Across the tail of a spraying robot runs a beam that ties two deck rails together and carries what hangs behind. The rails are 40 × 40 mm with 8 mm slots, centred 125 mm either side of the middle, and they end against the beam's front face. Below it, a 16 mm spray boom runs parallel, 40 mm behind the rails' ends, in two clamps 56 mm long fore and aft, 50 mm either side of the middle. A stop button's stand with two M6 screws, 40 mm apart across the robot, goes on top, 170 mm to the right. Two M6 towing eyes face rearward in line with the rails. A vine can pull the boom's tip, 731 mm out, with 100 N. The robot may be 750 mm wide, and its tyres reach 300 mm to each side. It works in rain, at 60 a year.

Clamps, stand, eyes and rails all meet this beam on different faces, and growers will want to shift them. A slotted profile gives a fixing line along every face, so the only work is one saw cut at each end of anodised 6063-T6 stock.

The section is 40 × 80 mm, laid flat. Its 40 mm height matches the rails, so corner angles fit both. Its 80 mm depth puts the boom, 40 mm behind the rails, exactly under the middle, and the 56 mm clamps have their full length under the bar. Two slots below, 40 mm apart, take a clamp's screws on either side of the tube. A caught tip turns the boom with 100 N × 731 mm = 73 Nm, which the two clamps, 100 mm apart, pass into the slots' sides as about 780 and 680 N.

The towing eyes sit in the rear slot in line with the rails, so a pull bends the beam only a little.

It is 658 mm long and reaches 29 mm past the tyres on each side.

The part in build123d (millimetres):

```python
"""Crossbar. z runs along it from its right end to its left, x rearward and y up; the robot's middle is at z = 329."""

from build123d import *

BOTH = (1, -1)
RAIL = 40
CROSSBAR_HALF = 329
CORE_D = 6.8


def symmetric(half):
    """A closed outline from its half at +x."""
    return [*half, *((-x, y) for x, y in reversed(half))]


SLOT_LIP = 4.3
T_SLOT = symmetric([(5.3, -12.2), (10, -7.5), (10, -SLOT_LIP), (4.1, -SLOT_LIP), (4.1, 1)])  # slot 8


def profile(cells):
    """The section of a slotted profile of so many 40 mm cells."""
    with BuildSketch() as sketch:
        RectangleRounded(cells * RAIL, RAIL, 3)
        with GridLocations(RAIL, 0, cells, 1):
            Circle(CORE_D / 2, mode=Mode.SUBTRACT)
            with Locations(*(Location((0, s * RAIL / 2, 0), 90 - 90 * s) for s in BOTH)):
                Polygon(*T_SLOT, align=None, mode=Mode.SUBTRACT)
            with GridLocations(30, 30, 2, 2):
                RectangleRounded(5, 5, 1, mode=Mode.SUBTRACT)
        with Locations(*(Location((s * cells * RAIL / 2, 0, 0), -90 * s) for s in BOTH)):
            Polygon(*T_SLOT, align=None, mode=Mode.SUBTRACT)
        if cells > 1:
            RectangleRounded(22, 18, 6, mode=Mode.SUBTRACT)
    return sketch.sketch


with BuildPart() as bar:
    extrude(profile(2), 2 * CROSSBAR_HALF)

result = bar.part
```
